This is the toothed ring of a worm wheel, carried by an iron hub. Distances are from the wheel's middle plane.

The worm is nitrided steel with one right-hand start, 20° flanks, axial pitch 9.474 mm, reference radius 14.67 mm and tip radius 17.67 mm. Its axis lies in the middle plane, 78 mm from the wheel's axis. It turns at 425 r/min in oil, 42 turns to one of the wheel.

The hub has a spigot 76.04 mm across from -6 to 6 mm, and a flange 106 mm across from 6 to 18 mm. On a 91 mm circle the flange has six holes for M8 screws and, midway between them, three 8 mm dowel holes.

Torque is up to 370 Nm, two shifts a day. It must pass an opening 147 mm wide. Our hobbing machines cut only straight and helical teeth. Yearly: 5,000.

The worm slides along these teeth at 2π x 0.0147 x 425 / 60 = 0.65 m/s while they carry 370 / 0.0633 = 5.8 kN. Tin bronze can slide on hard steel like this, so the ring is CuSn12, turned from spun-cast tube.

Plain helical teeth could be hobbed, but they would touch the worm only at points. These teeth wrap round it and touch along lines. Milling them on five axes would take an estimated 220 minutes a ring, or 18,300 machine hours a year, which rules it out for series work. A hob of the worm's shape, 36.5 mm across and fed in radially, cuts them far faster: at 250 r/min and 0.2 mm per turn of the wheel, the 6.6 mm depth takes 6.6 / 0.2 x 42 / 250 = 5.5 minutes, or about 460 hours a year. Our machines can't do this, so the teeth must be cut by a gear shop that hobs worm wheels.

The ring is 136 mm across and 26 mm wide. A recess on each side leaves a 12 mm web, and one recess takes the hub's flange. About 6.5 mm of bronze stays between the recesses and the tooth roots.

The 76 mm bore is shrunk on with 0.04 mm. Six M8 threads clamp the web. The three dowels alone would carry the torque at 370 / 0.0455 / 3 / 50.3 = 54 MPa.

The model, in FreeCAD:

```python
"""Worm wheel."""

import FreeCAD as App
import Part
from FreeCAD import Vector
from math import atan2, cos, hypot, pi, radians, sin, tan

TIGHT = 0.01
OUT_Z = 140
WORM_Z = 62
WHEEL_TEETH = 42
WORM_MODULE = 3
WORM_HELIX = 5.85
WORM_LEAD = pi * WORM_MODULE / cos(radians(WORM_HELIX))
WORM_R = OUT_Z - WORM_Z - WHEEL_TEETH * WORM_LEAD / (2 * pi)
WHEEL_R, THROAT_R, HOB_R = 68, WORM_R - WORM_MODULE, WORM_R + 1.2 * WORM_MODULE  # the wheel's outside; its tips and its roots round the worm's axis
HUB_R = 38
RIM_W = 26
RIM_WEB = 12
RIM_R = 54
RIM_SCREW_R = 45.5
RIM_PINS = (3, 30)
RIM_PIN_D = 8


def turned(*points):
    """A solid of revolution about Z through (radius, z) corners."""
    corners = [Vector(r, 0, z) for r, z in points]
    face = Part.Face(Part.makePolygon(corners + corners[:1]))
    return face.revolve(Vector(0, 0, 0), Vector(0, 0, 1), 360)


def polar(shape, count, start=0):
    """Copies of a shape, evenly spaced about Z."""
    return [shape.rotated(Vector(0, 0, 0), Vector(0, 0, 1), start + k * 360 / count) for k in range(count)]


def rim_profile(side):
    """The recess on one side of the bronze rim, and half of its bore."""
    return [(RIM_R, side * RIM_W / 2), (RIM_R, side * RIM_WEB / 2), (HUB_R + 0.5, side * RIM_WEB / 2), (HUB_R, side * (RIM_WEB / 2 - 0.5))]


def wheel_flank(r, z, side):
    """The angle at which a hob of the worm's shape, rolled through the wheel, leaves the flank of the tooth on +X."""
    centres, pitch, angles = OUT_Z - WORM_Z, OUT_Z - WORM_Z - WORM_R, []
    for a in (radians(k / 10) for k in range(-350, 351)):
        toward = centres - r * cos(a)
        if (reach := hypot(toward, z)) <= HOB_R:
            groove = WORM_LEAD * (atan2(z, toward) / (2 * pi) + side / 4) + side * (reach - WORM_R) * tan(radians(20))
            angles.append(a - (r * sin(a) - groove) / pitch)
    return min(angles) if side > 0 else max(angles)


def spline(points):
    """A smooth edge through the points."""
    curve = Part.BSplineCurve()
    curve.interpolate(points)
    return curve.toShape()


def wheel_gap():
    """One gap between two teeth, which wraps the worm and touches it along a line."""
    sections = []
    for z in (k * (RIM_W + 1) / 8 for k in range(-4, 5)):
        at = lambda r, a: Vector(r * cos(a), r * sin(a), z)
        root = OUT_Z - WORM_Z - (HOB_R ** 2 - z * z) ** 0.5 + TIGHT
        radii = [root + share * (WHEEL_R + 0.2 - root) for share in (0, 0.08, 0.2, 0.4, 0.7, 1)]
        near, far = [[at(r, wheel_flank(r, z, side) + turn) for r in radii] for side, turn in ((1, 0), (-1, 2 * pi / WHEEL_TEETH))]
        sections.append(Part.Wire([
            spline(near),
            Part.LineSegment(near[-1], far[-1]).toShape(),
            spline(far[::-1]),
            Part.LineSegment(far[0], near[0]).toShape(),
        ]))
    return Part.makeLoft(sections, True, False, False, 8)


gap = wheel_gap()
wheel = turned((WHEEL_R, -RIM_W / 2), *rim_profile(-1), *rim_profile(1)[::-1], (WHEEL_R, RIM_W / 2))
wheel = wheel.cut(Part.makeTorus(OUT_Z - WORM_Z, THROAT_R))
# half a tooth round, so that the seams of the round faces fall in a gap
wheel = wheel.rotated(Vector(0, 0, 0), Vector(0, 0, 1), 180 / WHEEL_TEETH)
wheel = wheel.cut(polar(gap, WHEEL_TEETH))

screw = Part.makeCylinder(4, RIM_W, Vector(RIM_SCREW_R, 0, -RIM_W / 2))
pin = Part.makeCylinder(RIM_PIN_D / 2, RIM_W, Vector(RIM_SCREW_R, 0, -RIM_W / 2))
wheel = wheel.cut(polar(screw, 6) + polar(pin, *RIM_PINS))

result = wheel
Part.show(result)
```
